Eight leads have to cross from a robot's shoulder to the pivot of its upper arm, outside the joint. They form a bundle 24 mm across. Take as datum the point where the lead duct's axis meets the shoulder's outer face. The duct ends there in a socket 32.3 mm across and 15 deep. A flange 5 mm thick, on that face, will be welded to your part. The arm's pivot is parallel to the duct, 128 mm above it. The arm's cover lies 16 mm further out than the datum and has a guide bush of 34 mm bore with a 2 mm collar; a rubber V-ring, 6 mm wide, runs on that. Inside the arm the leads turn upward between 22 and 46 mm inward of the datum. A rubber bush of 25 mm bore, pushed 10 mm into your part's end there, keeps them off the cut edge; its collar is 2 mm thick. The arm swings 120° each way about your part, which stands still. Loads in the gripper pass outside, so keep it short. It gets knocks, dust and splashes. Yearly number: 300.

Both ends point the same way, 128 mm apart, so a single bend of 180° on a 64 mm radius joins them. I use S235 tube, 32 mm across with 2 mm walls. The radius is twice the diameter, which a mandrel bender can do, and the 28 mm bore gives the bundle 2 mm all round.

The lower leg goes 14 mm into the socket. Outside the welded flange 27 mm stay straight, which keeps the bend clear of the weld. The upper leg runs on the pivot's axis, so there the leads only twist. It ends 20 mm inward of the datum, 2 mm before the leads turn up, which is the room that the end bush's collar takes. In that bush the bundle has 0.5 mm all round. In the guide bush the pipe has 1 mm of room all round and touches only if it is knocked. The V-ring sits on the straight part, which goes on for 8 mm beyond it.

The pipe stands out 112 mm from the shoulder's face. It is painted once the flange is on.

CAD program (CadQuery, mm):

```python
"""Cable pipe. The duct's axis is the y axis, +y points out from the shoulder and z is up; the brief's datum is at y = 140, z = 0.

J2_Z and DUCT_Z are the heights of the arm's pivot and of the duct in the robot; only their difference shapes the pipe.
"""

import cadquery as cq

J2_Z = 520
DUCT_Z = 392
DUCT_END = 140
PIPE_D, PIPE_WALL, PIPE_END, PIPE_BEND = 32, 2, 120, 172
PIPE_R = (J2_Z - DUCT_Z) / 2
PIPE_SEAT_FLOOR = DUCT_END - 15

PIPE_START = PIPE_SEAT_FLOOR + 1

path = (
    cq.Workplane("YZ")
    .moveTo(PIPE_START, 0)
    .lineTo(PIPE_BEND, 0)
    .threePointArc((PIPE_BEND + PIPE_R, PIPE_R), (PIPE_BEND, 2 * PIPE_R))
    .lineTo(PIPE_END, 2 * PIPE_R)
)

pipe = (
    cq.Workplane("XZ", origin=(0, PIPE_START, 0))
    .circle(PIPE_D / 2)
    .circle(PIPE_D / 2 - PIPE_WALL)
    .sweep(path)
)

result = pipe
```
